When a drone's tail boom is swung out for flight, this catch must snap over a pin on the boom and hold it until a thumb releases it. It turns on a fixed 3 mm pin, our datum, in a slot 5.3 mm wide whose floor is 3.5 mm lower; the boom's 3 mm catch pin comes to rest 18 mm aft at the same height, arriving from behind, and a 4.4 mm spring pushes up from the floor 9 mm ahead. A hard landing pulls the catch pin aft with 430 N, rotor blades sweep 27 mm above the pivot, and two per aircraft make 300 a year, used outdoors.

The catch is a flat lever, so I cut it by laser from 5 mm 6061-T6, ream the pivot and anodise it. In the 5.3 mm slot it has 0.3 mm play.

A square face behind the catch pin takes the pull. Above that face the neck is 3.3 mm high and its middle lies 3.15 mm above the line of pull. Tension and bending add up to 430/16.5 + 430 × 3.15/9.1 = about 175 MPa, below the alloy's yield of some 275 MPa.

The nose slopes up to the rear, so the arriving pin lifts it without a hand, but only if the nose waits at the pin's height. A heel under the neck keeps it there. It stands from 7 to 11 mm aft of the pivot and reaches 3.2 mm below it, 0.3 mm short of the fixed floor; with the boom folded, the spring turns the hook by less than 2° and holds the heel on that floor. A plain neck would let the nose drop by up to 24°, beyond the spring's reach, until the neck lay on the floor's end, 11.5 mm aft of the pivot. The boom's end would then butt against the nose and could jam. The tail reaches 22 mm forward and ends in a raised pad for the thumb. Pressed down to the slot's floor, it turns the hook by 14°, and the nose's lower corner rises about 1.4 mm clear of the pin. The slot's walls stand 3.5 mm above the pivot, so the pad's top lies 9.5 mm above it: fully pressed, it is still 0.3 to 1.3 mm above the walls. A pad 7 mm high would sink 1.2 to 2.2 mm below their top, where a thumb hardly follows. The pad is the hook's highest point, 17.5 mm under the blades.

The part in CadQuery (millimetres):

```python
"""Hook. Flat, about its pivot: it lies on the catch pin, and its sloped nose rides over the pin as the boom closes."""

import cadquery as cq

HOOK_X = 12
HOOK_T = 5
CATCH_X = -6
HOOK_PIN = 3
HOOK_TAIL = 22
HOOK_UNDER = 2
HEEL, HEEL_DEPTH = (-7, -11), 3.2  # stops the nose at the pin's height: the slot's floor is 3.5 below the pivot
PAD_TOP = 9.5  # fully pressed, the pad stays above the slot's walls

catch, r = CATCH_X - HOOK_X, HOOK_PIN / 2
hook = (
    cq.Workplane("XY")
    .polyline([
        (catch - r, r), (catch - r, -2), (catch - r - 1.5, -2), (catch - r - 5.5, 2.5), (catch - r - 5.5, 4),
        (catch, 5), (HOOK_TAIL - 8, 5), (HOOK_TAIL - 4, PAD_TOP),
        (HOOK_TAIL, PAD_TOP), (HOOK_TAIL, HOOK_UNDER), (4, HOOK_UNDER), (2, 0), (-2, 0), (-4, r),
        (HEEL[0], r), (HEEL[0], -HEEL_DEPTH), (HEEL[1], -HEEL_DEPTH), (HEEL[1], r),
    ])
    .close()
    .extrude(HOOK_T)
    .union(cq.Workplane("XY").circle(3.2).extrude(HOOK_T))
    .faces(">Z").workplane(origin=(0, 0, 0))
    .hole(HOOK_PIN + 0.1)
)

result = hook
```
